Torso-side half of a toy robot's drive pod. One piece serves left and right, turned end for end; 200,000 a year.

Datum: floor, midway between axles, seam plane; z runs toward the torso.
- Outer half: round-ended outline 115 x 60 mm centred 34.2 up, with an upright crowned at radius 20.5 about height 83, its sides leaning in 26.5 degrees, and a skirt 94 wide at height 4 and 102 at height 19. Its 4.4 mm bosses for 2.2 mm screws end at z = -6, at (±47.6, 34.2), (0, 12.8), (0, 96.5).
- 3 mm axles at (±34, 13), ending at z = 19. Wheels 26 across, the driven one 26.7 over its stretched tyre, 10 wide, centred on the seam.
- Torso: face at z = 20, pocket 24.3 x 16.7, 1.5 deep, centred at height 90.2; holes for four 2.6 mm screws at 16 x 10; wire hole 7 x 5.4 at 89.5.
- Gearbox pegs 2.95 across, z = 7.1 to 10.1, at (0, 52), (9.5, 17.8). Motor's end at (-23.7, 44.3), z = 17.5. In the opposite pod the gearbox lid's fork, 6 across, fits round the axle's boss at (-34, 13), z = 17.8 to 19.1.

Each pod carries 6.7 N.

The wheel stands 20 mm outboard of the torso's face, so 6.7 N bends the hip with 134 N mm. Over screw rows 10 mm apart that is 13 N, or about 7 N a screw. In a turn the front wheels also scrub sideways, 90 mm below the hip: at a friction of 0.5 that adds at most 3.4 N x 90 mm, or about 300 N mm, and brings a screw to about 22 N. Its 6 mm of thread in ABS holds many times that. A pad of 24 x 16.4 x 1.5 mm enters the torso's pocket with about 0.15 mm a side. The screws have as little room in the torso's 2.9 mm holes, so pad and screws share the shear, which is slight for 2.6 mm steel beside the pull. Two ribs 1.2 mm thick, one behind each row, lead that pull into the upright's side walls.

At this volume I mould it in ABS with 1.5 mm walls and 1 degree of draft outside. A solid pad at the hip would make the wall 3 mm there, which would sink and take about four times as long to cool. So a cross 1.5 mm deep is recessed in the pad's face. It leaves a rim 1.5 mm wide, which fits the torso's pocket, and a solid corner round each screw, which the screw's bore cores. Toward the pad's ends about 3 mm of plastic is still left beside each bore; these four spots cool last and may sink a little, out of sight in the torso's pocket. A core from inside would have left slots only about 1 mm wide beside the ribs. The axles run in 3.15 mm bores in bosses on the wall, cheap and ample at this load. Round wells clear the wheels. Screw wells run 7.2 mm past the seam and end in sockets 1.2 mm deep that take the outer half's bosses, so they also locate the halves.

Cored tubes receive the gearbox pegs, and another stops the motor 0.2 mm behind its end. In the opposite pod the peg tubes meet the gearbox from its other side. The outside carries half of each tread bar and two false hubs.

The part in CadQuery (millimetres):

```python
"""Pod inner shell."""

from math import atan2, cos, radians, sin, tan
import cadquery as cq

WALL = 1.5
RIB = 1.2
DRAFT = 1.0
CORE_DRAFT = 0.6  # bosses and bores
RIB_DRAFT = 0.52  # long ribs and bosses take the least that draws, for the glossy walls that they stand on
SHUT_OFF = 3.0  # the edges of windows in a seam, where the mould's halves shut on each other
ROOT_R = 0.4
SHELL_SCREW = (2.2, 8)
HIP_SCREW = (2.6, 8)
WELL_D = 4.5
SEAT = 1.5  # plastic under a screw's head
SPIGOT = 1.2  # depth to which a boss enters the well's socket
POD_R, POD_ARC, POD_H, POD_DEPTH, POD_EDGE = 29.8, 27.8, 34.2, 21, 7
SKIRT_X, SKIRT_H, SKIRT_DEPTH = 47, 4, 16
UPRIGHT_R, UPRIGHT_H, UPRIGHT_LEAN = 20.5, 83, 26.5
UPRIGHT_IN = 20
TREAD_ANGLES, TREAD_W, TREAD_L, TREAD_RISE = (118, 149, 180, 211), 6, 9.5, 1.4
HUB_X, HUB_R, HUB_TOP_R, HUB_CAP_R, HUB_RISE = 27.5, 22, 16, 6, 5.5
POD_SCREWS = [(-47.6, POD_H), (47.6, POD_H), (0, 12.8), (0, 96.5)]
HIP_H = 90.2
HIP_PITCH = (16, 10)
HIP_KEY = (24, 16.4, 1.5)
HIP_PILOT_END = 13.8
WIRE_H, WIRE_HOLE, POD_JOINT = 89.5, (7, 5.4, 1), 6  # the hole passes a motor's plug; the screws' joints lie in the outer shell
WHEEL_X, WHEEL_R, GUARD_R = 34, 13, 11.2
WHEEL_W = 10
WHEEL_ROOM = 0.9
AXLE_D = 3
AXLE_L = 38
AXLE_BOSS_D = 5.8
AXLE_BOSS_Z = 15.5
MODULE = 0.5
PINION_TEETH = 12
WHEEL_TEETH = 36
CENTRES, IDLER_CENTRES, TRAIN_ANGLE = MODULE * (PINION_TEETH + WHEEL_TEETH) / 2, 17.7, 28.5
MOTOR_FACE = 9.5
MOTOR_L = 25
BOX_FLOOR = 5.8
BOX_WALL = 1.3
BOX_POSTS, BOX_POST_Z, BOX_PEG_D = [(0, 52), (9.5, 17.8)], BOX_FLOOR + BOX_WALL, 3


def slope(angle):
    return tan(radians(angle))


def polar(r, angle, centre=(0, 0)):
    return centre[0] + r * cos(radians(angle)), centre[1] + r * sin(radians(angle))


def box(x0, y0, x1, y1, r=0.0):
    return [(x0, y0, r), (x1, y0, r), (x1, y1, r), (x0, y1, r)]


def centred(w, h, r=0.0, at=(0, 0)):
    return box(at[0] - w / 2, at[1] - h / 2, at[0] + w / 2, at[1] + h / 2, r)


def outline(corners, inset=0.0, z=0.0):
    """The wire through corners (x, y, radius), anticlockwise, drawn in by inset."""
    arcs = []
    for before, (x, y, r), after in zip([corners[-1], *corners], corners, [*corners[1:], corners[0]]):
        a = cq.Vector(x - before[0], y - before[1], 0).normalized()
        b = cq.Vector(after[0] - x, after[1] - y, 0).normalized()
        turn = atan2(a.cross(b).z, a.dot(b))
        way = 1 if turn > 0 else -1
        inward = cq.Vector(-a.y - b.y, a.x + b.x, 0).normalized()
        corner = cq.Vector(x, y, z) + inward * (inset / cos(turn / 2))
        r = max(r - way * inset, 0.2) if r else 0
        leg = r * tan(abs(turn) / 2)
        arcs.append((corner - a * leg, corner + inward * (way * r * (1 / cos(turn / 2) - 1)), corner + b * leg, r))
    edges = []
    for (start, middle, end, r), following in zip(arcs, [*arcs[1:], arcs[0]]):
        if r:
            edges.append(cq.Edge.makeThreePointArc(start, middle, end))
        if (following[0] - end).Length > 1e-5:
            edges.append(cq.Edge.makeLine(end, following[0]))
    return cq.Wire.assembleEdges(edges)


def creases(solid):
    """The sharp edges of a solid, without those in its seam."""
    found = []
    for edge in solid.Edges():
        faces = edge.ancestors(solid, "Face").Faces()
        middle = edge.positionAt(0.5)
        a, b = (face.normalAt(middle).normalized() for face in (faces[0], faces[-1]))
        if abs(middle.z) > 0.3 and a.cross(b).Length > 0.65:
            # beside an inside corner this point lies in the solid
            if not solid.isInside(middle + (a - b) * 0.01):
                found.append(edge)
    return found


def rounded(room):
    """The room in a shell, with a radius at the roots of its ribs and bosses; the seam stays sharp."""
    return cq.Workplane().newObject([solid.fillet(ROOT_R, creases(solid)) for solid in room.solids().vals()])


def placed(tool, places):
    return cq.Workplane().pushPoints(places).eachpoint(lambda at: tool.val().moved(at))


def Pad(corners, root, tip, draft=CORE_DRAFT, edge=0.0, inset=0.0):
    """An outline extruded along Z from root to tip, narrowing by its draft, with a round edge at the top."""
    wires = [outline(corners, inset, root), outline(corners, inset + abs(tip - root) * slope(draft), tip)]
    solid = cq.Workplane(obj=cq.Solid.makeLoft(wires, True))
    return solid.faces(">Z").edges().fillet(edge) if edge > 0.1 else solid


def Rib(x0, y0, x1, y1, root, tip):
    """A rib from root to tip that fills the rectangle at its tip, and thickens toward its root."""
    return Pad(box(x0, y0, x1, y1), root, tip, RIB_DRAFT, inset=-abs(tip - root) * slope(RIB_DRAFT))


def Turned(profile):
    """A profile of (radius, height) or (radius, height, corner radius), anticlockwise, revolved about Z."""
    face = cq.Face.makeFromWires(outline([(*p, 0)[:3] for p in profile]))
    section = face.moved(cq.Location(cq.Plane.XZ()))
    return cq.Workplane(obj=cq.Solid.revolve(section, 360.0, cq.Vector(0, 0, 0), cq.Vector(0, 0, 1)))


def Post(d, root, tip, draft=CORE_DRAFT, lead=0.0):
    """A round boss, peg or hole from root to tip, d across at its tip; lead is the chamfer there."""
    way = 1 if tip > root else -1
    end = [(d / 2, tip - way * lead), (d / 2 - lead, tip)] if lead else [(d / 2, tip)]
    profile = [(0, root), (d / 2 + (abs(tip - root) - lead) * slope(draft), root), *end, (0, tip)]
    return Turned(profile[::way])


def Bore(d, mouth, end, seat=0.0, lead=0.3):
    """A hole of diameter d with a lead-in at its mouth. It is parallel as deep as seat, and drafted from there to its end."""
    way, depth = (1 if end > mouth else -1), abs(end - mouth)
    parallel = [(d / 2, mouth + way * seat)] if lead < seat < depth - 0.01 else []
    profile = [(0, mouth), (d / 2 + lead, mouth), (d / 2, mouth + way * lead), *parallel, (d / 2 - max(depth - seat, 0) * slope(CORE_DRAFT), end), (0, end)]
    return Turned(profile[::way])


def Tube(d, bore, root, tip):
    """A boss d across at its tip that is cored right down to the wall; its bore has a lead-in."""
    way, lean = (1 if tip > root else -1), abs(tip - root) * slope(RIB_DRAFT)
    return Turned([(bore / 2 - lean, root), (d / 2 + lean, root), (d / 2, tip), (bore / 2 + 0.3, tip), (bore / 2, tip - way * 0.3)][::way])


def pilot(screw):
    return round(0.8 * screw[0], 1)


def clear(screw):
    return screw[0] + 0.3


def boss(screw):
    return 2 * screw[0]


def screw_wells(body, places, root, joint):
    """A well runs on to the joint and ends in a socket that takes the other half's boss, and so locates the halves."""
    return (
        body
        .union(placed(Post(WELL_D + 2.4, 0, joint, RIB_DRAFT), places))
        .union(placed(Post(WELL_D + 2.3, joint, joint - SPIGOT, 2), places))
        .cut(placed(Bore(boss(SHELL_SCREW) + 0.15, joint - SPIGOT, joint, SPIGOT), places))
        .cut(placed(Post(WELL_D, root, joint + SEAT, RIB_DRAFT), places))
        .cut(placed(Post(clear(SHELL_SCREW), joint + SEAT, joint, 0), places))
    )


def upright(foot):
    apex = UPRIGHT_H + UPRIGHT_R / sin(radians(UPRIGHT_LEAN))
    half = (apex - foot) * slope(UPRIGHT_LEAN)
    return [(-half, foot, 6), (half, foot, 6), (0, apex, UPRIGHT_R)]


WHEELS = [(-WHEEL_X, WHEEL_R), (WHEEL_X, WHEEL_R)]
HUBS = [(-HUB_X, POD_H), (HUB_X, POD_H)]


def pod_body(inset=0.0):
    """The outside of a pod's shell: false track, skirt, wheel guards, upright and hubs; with inset, what lies that far inside it."""
    skirt = [(-SKIRT_X, SKIRT_H, 0), (SKIRT_X, SKIRT_H, 0), (SKIRT_X + 4, SKIRT_H + 15, 0), (-SKIRT_X - 4, SKIRT_H + 15, 0)]
    top, foot = POD_DEPTH + HUB_RISE - inset, HUB_R - 0.6 * inset
    hub = Turned([(0, 17), (foot, 17), (foot, POD_DEPTH - 0.2 - inset), (HUB_TOP_R - 0.4 * inset, top, 2), (0, top)])
    return (
        Pad(centred(2 * (POD_ARC + POD_R), 2 * POD_R, POD_R, (0, POD_H)), 0, POD_DEPTH - inset, DRAFT, POD_EDGE - inset, inset)
        .union(Pad(skirt, 0, SKIRT_DEPTH - inset, DRAFT, 0, inset))
        .union(placed(Post(2 * (GUARD_R - 0.8 * inset), 0, SKIRT_DEPTH - inset), WHEELS))
        .union(Pad(upright(50), 0, UPRIGHT_IN - inset, DRAFT, 4 - inset, inset))
        .union(placed(hub, HUBS))
    )


def treads():
    """Half of each tread bar, standing on the track's round ends."""
    bar = Pad([(-TREAD_W / 2 - 0.3, -4, 0), (TREAD_W / 2 + 0.3, -4, 0), (TREAD_W / 2, TREAD_L, 2.7), (-TREAD_W / 2, TREAD_L, 2.7)], -0.8, TREAD_RISE, 4, 0.9).val()
    half = cq.Workplane().box(400, 800, 20, centered=(True, True, False)).val()
    on_end = cq.Location((POD_R, 0, 0), (0, 1, 0), -DRAFT) * cq.Location(cq.Plane.YZ())
    angles = [(-POD_ARC, a) for a in TREAD_ANGLES] + [(POD_ARC, 180 - a) for a in TREAD_ANGLES]
    return cq.Workplane().newObject(
        [bar.moved(cq.Location((x, POD_H, 0), (0, 0, 1), a) * on_end).intersect(half) for x, a in angles]
    )


def wheel_slots():
    """Round wells that clear the stretched tyre by 0.5 all round. They lean where they open the floor."""
    across, deep = 2 * (WHEEL_R + WHEEL_ROOM), WHEEL_W / 2 + WHEEL_ROOM
    well = (
        Post(across, 0, deep, SHUT_OFF + 1)
        .intersect(Pad(box(-across, -across, across, SKIRT_H + WALL + 0.3 - WHEEL_R), 0, deep))
        .union(Post(across, 0, deep))
    )
    return placed(well, WHEELS)


HIP_ROWS = [HIP_H + way * HIP_PITCH[1] / 2 for way in (-1, 1)]
HIP_SCREWS = [(way * HIP_PITCH[0] / 2, y) for y in HIP_ROWS for way in (-1, 1)]
POD_ROOT = POD_DEPTH + HUB_RISE + 2
MOTOR_STOP = polar(4 * CENTRES + IDLER_CENTRES, 180 - TRAIN_ANGLE, (WHEEL_X, WHEEL_R))

hollow = (
    pod_body(WALL)
    .cut(placed(Post(WELL_D + 2.4, POD_ROOT, -POD_JOINT, RIB_DRAFT), POD_SCREWS))
    .cut(placed(Post(AXLE_BOSS_D, POD_ROOT, AXLE_BOSS_Z, lead=0.3), WHEELS))
    .cut(placed(Tube(BOX_PEG_D + 2.5, BOX_PEG_D + 0.2, POD_ROOT, BOX_POST_Z + 0.05), BOX_POSTS))
    .cut(placed(Tube(6.4, 4, POD_ROOT, MOTOR_L + 2.2 - MOTOR_FACE), [MOTOR_STOP]))
    .cut(placed(Post(boss(HIP_SCREW), POD_ROOT, HIP_PILOT_END - 1.3), HIP_SCREWS))
)
for y in HIP_ROWS:  # ribs lead the screws' pull into the upright's side walls
    hollow = hollow.cut(Rib(-UPRIGHT_R - 1, y - RIB / 2, UPRIGHT_R + 1, y + RIB / 2, POD_ROOT, 4))

shell = (
    pod_body()
    .union(treads())
    .union(Pad(centred(*HIP_KEY[:2], 4, (0, HIP_H)), UPRIGHT_IN - 1, UPRIGHT_IN + HIP_KEY[2], DRAFT, 0.4))
)
# A cross recessed in the pad keeps the wall even, and leaves a rim and the screws' corners
for size in ((HIP_KEY[0] - 2 * WALL, HIP_PITCH[1] - boss(HIP_SCREW)), (HIP_PITCH[0] - boss(HIP_SCREW), HIP_KEY[1] - 2 * WALL)):
    shell = shell.cut(Pad(centred(*size, 1, (0, HIP_H)), UPRIGHT_IN + HIP_KEY[2], UPRIGHT_IN, DRAFT))
shell = (
    shell
    .union(placed(Post(2 * HUB_CAP_R, POD_DEPTH + HUB_RISE - 0.5, POD_DEPTH + HUB_RISE + 0.8, 5, 0.4), HUBS))
    .cut(rounded(hollow))
    .cut(placed(Bore(AXLE_D + 0.15, AXLE_BOSS_Z, AXLE_L / 2 + 0.2, 4), WHEELS))
    .cut(wheel_slots())
)
shell = (
    screw_wells(shell, POD_SCREWS, POD_ROOT, -POD_JOINT)
    .cut(placed(Bore(pilot(HIP_SCREW), UPRIGHT_IN + HIP_KEY[2], HIP_PILOT_END), HIP_SCREWS))
    .cut(Pad(centred(*WIRE_HOLE, (0, WIRE_H)), UPRIGHT_IN + HIP_KEY[2], 17, 0))
)

result = shell
```
